We need the melting conductor for a 30 A expulsion fuse link. It sits in a paper sheath of 9 mm bore, beside a separate strain wire.

- Ends: crimped into two copper ferrules on a common axis. Their barrels are 30 mm apart and take 10 mm of conductor each.
- Strain wire: nichrome, 0.6 mm thick, straight, its centre 0.35 mm to one side of the common axis. The element's ends lie 0.35 mm to the other side.
- The link is kept taut, with up to 60 N while the cutout is being opened. The strain wire is to take that pull, not the element.
- It carries 30 A continuously and should melt from about 65 A, a figure to be tested. The strain wire melts after it.
- It must not age or corrode over years of standing warm in outdoor air.
- 30,000 a year are fitted in new cutouts.

Fine silver keeps its section for years when warm, so the melting current shouldn't drift. A 0.6 mm wire has 0.28 mm², and the 30 mm between the ferrules has about 1.7 milliohm. At 30 A that makes 30² x 0.0017 = 1.5 W. The melting current itself is to be tested.

Silver is too soft for the link's pull: 60 N on 0.28 mm² would be 212 MPa. So the wire has a shallow bow, 1.4 mm high, away from the strain wire. It is made of 20 mm radii turning 15 degrees each way, and gives 0.24 mm of spare length. Under 60 N the nichrome stretches only about 0.03 mm over the same 30 mm, so the silver stays slack.

The bow takes up 21 mm in the middle. The ends stay straight, with 10 mm for each crimp, and the whole is 50 mm from end to end.

The wire is straightened, bowed and cut in one wire-forming machine, with no other operation.

The model, in CadQuery:

```python
"""Fuse element. Its bow keeps it slack beside the strain wire.

The Z axis runs through the element's own straight ends. The common axis of
the ferrules lies at x = +0.35, and the strain wire at x = +0.7.
"""

from math import cos, radians, sin
import cadquery as cq

element_d = 0.6
element_l = 50
slack_r = 20
slack_angle = 15

rise = slack_r * sin(radians(slack_angle))
bow = slack_r * (1 - cos(radians(slack_angle)))

run = (
    cq.Workplane("XZ")
    .moveTo(0, -element_l / 2)
    .lineTo(0, -2 * rise)
    .tangentArcPoint((-bow, -rise), relative=False)
    .tangentArcPoint((-bow, rise), relative=False)
    .tangentArcPoint((0, 2 * rise), relative=False)
    .lineTo(0, element_l / 2)
)

result = (
    cq.Workplane("XY", origin=(0, 0, -element_l / 2))
    .circle(element_d / 2)
    .sweep(run)
)
```
